- The driven part of the port aileron on a survey drone. It swings 20° each way.
- Its hinge line runs from x 416, y −471, z 181.6 to x 397, y −884, z 192.1 (x aft from the nose, y to starboard, z up).
- It fills y −471 to −783. The trailing edge lies 43 mm behind the hinge inboard and 40 mm outboard; top and bottom continue the wing's skins.
- A 3 mm pin lies on the hinge line. Two fixed leaves, 1.5 mm thick with eyes of 6.4 mm, hold it at y −530 and −636. A third one like them holds it at y −783, in the gap between this part and the end piece.
- A 1.5 mm horn plate is bonded in at y −560 and reaches 16 mm behind the hinge. The servo stalls at 0.5 N m.
- A separate end piece follows outboard. Its tongue enters 10 mm, 7 to 18 mm behind the hinge, and is driven by this part.
- Air pressure 380 Pa. 120 a year.

A light flap needs a thin closed skin, with solid places only where something holds or drives it. I sinter it in PA12, 0.8 mm thick and hollow.

The nose is round about the hinge line, with a radius of about 6 mm inboard and 5 mm outboard, so the gap to the wing stays the same at every angle. The pin runs in a 3.2 mm bore and carries no torque.

Each of the two inner leaves gets a notch 2.5 mm wide, 0.5 mm clear on both sides, between solid cheeks that carry the pin. The horn sits in a slot of 1.7 mm that reaches 16 mm back, so a stalled servo loads a long bond and not just the nose.

Both ends are solid round the pin and open behind it. The powder leaves there, and the outboard opening receives the end piece's tongue. At each end the flap stops 1.3 mm short of the span it is given. Outboard that keeps it clear of the third leaf, by 0.55 mm at the pin but only 0.3 mm at the front of the nose, because the leaf stands square to the slanting hinge line and the flap's end doesn't.

The model, in build123d:

```python
"""Left aileron."""

from bisect import bisect
from functools import cache
from math import acos, copysign, cos, pi, radians, sqrt, tan
from build123d import *

AFT = Vector(1, 0, 0)
UP = Vector(0, 0, 1)
FAR = 1200
PLAY = 0.2
WING_Z, DIHEDRAL, CAMBER, EDGE = 169, 1.5, 0.03, 1.0
ROOT_Y = 89
CUFF_Y = 104
TIP_Y = 884
JOINT_Y = 505  # a joint in the wing, not in this flap
INNER_ROWS = [(ROOT_Y, 236, 468, 0.13), (JOINT_Y, 236, 458, 0.12)]
OUTER_ROWS = [INNER_ROWS[-1], (630, 236, 450, 0.118), (755, 240, 443, 0.114), (TIP_Y, 252, 435, 0.11)]
TIP_ROWS = [OUTER_ROWS[-1], (920, 264, 433, 0.11), (950, 283, 430, 0.105), (972, 306, 428, 0.1), (989, 338, 427, 0.09),
            (1000, 384, 425, 0.08)]
SKIN = 0.8
AILERON_HINGE = [(471, 416), (TIP_Y, 397)]
AILERON_LEAVES = (530, 636, 783)
AILERON_Y, AILERON_SPLIT = AILERON_HINGE[0][0], AILERON_LEAVES[-1]
HINGE_D = 3
END_GAP = 1.3
LEAF_T = 1.5
LEAF_EYE = 6.4
HORN_Y, HORN_L = 560, 16


def rod(start, way, d, length, back=0):
    """A cylinder from back behind start to length beyond it."""
    way = Vector(way).normalized()
    return Solid.make_cylinder(d / 2, length + back, Plane(Vector(start) - way * back, z_dir=way))


def block(x=(-FAR, FAR), y=(-FAR, FAR), z=(-FAR, FAR)):
    x, y, z = sorted(x), sorted(y), sorted(z)
    return Solid.make_box(x[1] - x[0], y[1] - y[0], z[1] - z[0], Plane((x[0], y[0], z[0])))


def about(middle, width):
    return middle - width / 2, middle + width / 2


def curve(points, closed=False):
    return Edge.make_spline(points, periodic=closed, parameters=list(range(len(points) + closed)))


def foil_point(row, u):
    """A point of an aerofoil (span, leading edge, trailing edge, thickness, camber, height); u runs from 1 at the
    upper trailing edge through 0 at the nose to -1."""
    span, lead, trail, thick, camber, height = row
    chord, f = trail - lead, 1 - cos(u * pi / 2)
    half = 5 * thick * chord * (0.2969 * sqrt(f) - 0.126 * f - 0.3516 * f ** 2 + 0.2843 * f ** 3 - 0.1036 * f ** 4)  # NACA four-digit
    mean = camber * chord * f * (1 - f) * (5.3 - 3 * f)
    return Vector(lead + f * chord, span, height + mean + copysign(half + EDGE / 2 * f, u))


def foil_u(row, x):
    return acos(1 - (x - row[1]) / (row[2] - row[1])) * 2 / pi


def room_end(row, inset):
    """Where the room between two skins has narrowed to the trailing edge's thickness."""
    u = 1
    while inset and (foil_point(row, u) - foil_point(row, -u)).Z < 2 * inset + EDGE:
        u -= 0.005
    return u


def between(rows, span):
    """The row at that span, on the straight line between its neighbours."""
    k = min(max(bisect([row[0] for row in rows], span), 1), len(rows) - 1)
    a, b = rows[k - 1], rows[k]
    return tuple(p + (q - p) * (span - a[0]) / (b[0] - a[0]) for p, q in zip(a, b))


def chord_z(y):
    return WING_Z + (y - CUFF_Y) * tan(radians(DIHEDRAL))


def wing_row(y):
    return (*between(INNER_ROWS + OUTER_ROWS[1:] + TIP_ROWS[1:], y), CAMBER, chord_z(y))


def hinge_end(row_at, span, x):
    """The middle of the section at an end of a hinge line, and the radius of the nose there."""
    row = row_at(span)
    upper, lower = (foil_point(row, side * foil_u(row, x)) for side in (1, -1))
    return (upper + lower) / 2, (upper - lower).Z / 2


def hinge_at(row_at, hinge, span):
    (a, ra), (b, rb) = (hinge_end(row_at, *end) for end in hinge)
    t = (span - a.Y) / (b.Y - a.Y)
    return a + (b - a) * t, ra + (rb - ra) * t


def hinge_plane(row_at, hinge, span):
    """On the hinge line: z outboard along it, x aft, y down."""
    way = (hinge_at(row_at, hinge, span + 1)[0] - hinge_at(row_at, hinge, span)[0]).normalized()
    return Plane(hinge_at(row_at, hinge, span)[0], AFT - way * way.X, way)


AILERON = (wing_row, AILERON_HINGE)


def on_hinge(surface, span, shape):
    return hinge_plane(*surface, span).location * shape


def hinge_rod(surface, d, span, length):
    plane = hinge_plane(*surface, span)
    return rod(plane.origin, plane.z_dir, d, length)


def surface_section(surface, span, inset):
    row, (centre, r) = surface[0](span), hinge_at(*surface, span)
    start, end = foil_u(row, centre.X), room_end(row, inset)
    upper, lower = ([centre + UP * side * (r - inset)]
                    + [foil_point(row, side * (start + (end - start) * k)) - UP * side * inset for k in (0.35, 1)] for side in (1, -1))
    return Face(Wire([Edge.make_three_point_arc(lower[0], centre - AFT * (r - inset), upper[0]), curve(upper),
                      Edge.make_line(upper[-1], lower[-1]), curve(lower[::-1])]))


def control_surface(surface, start, end, leaves=(), horns=(), fittings=()):
    """A hollow flap with a round nose, notched for its hinge leaves. Its hinge pin goes in dry and carries no torque."""
    s0, s1 = start + END_GAP, end - END_GAP
    with BuildPart() as room:
        loft([surface_section(surface, s, SKIN) for s in (s0 - 1, s1 + 1)], ruled=True)
        add([on_hinge(surface, s, block((-10, LEAF_EYE / 2 + 2), about(0, 20), about(0, 9))) for s in (s0, *leaves, s1)]
            + [on_hinge(surface, s, block((-10, HORN_L + 1.5), about(0, 20), about(0, 5))) for s in horns]
            + list(fittings), mode=Mode.SUBTRACT)
    with BuildPart() as part:
        loft([surface_section(surface, s, 0) for s in (s0, s1)], ruled=True)
        add(room.part, mode=Mode.SUBTRACT)
        add([on_hinge(surface, s, block((-10, LEAF_EYE / 2 + 0.8), about(0, 20), about(0, LEAF_T + 1))) for s in leaves]
            + [on_hinge(surface, s, block((-10, HORN_L), about(0, 20), about(0, LEAF_T + PLAY))) for s in horns], mode=Mode.SUBTRACT)
        add(hinge_rod(surface, HINGE_D + PLAY, s0 - 2, FAR), mode=Mode.SUBTRACT)
    return part.part


@cache
def make_right_aileron():
    return control_surface(AILERON, AILERON_Y, AILERON_SPLIT, AILERON_LEAVES[:-1], [HORN_Y])


shape = make_right_aileron()

with BuildPart() as part:
    add(shape.mirror(Plane.XZ), clean=False)

result = part.part
```
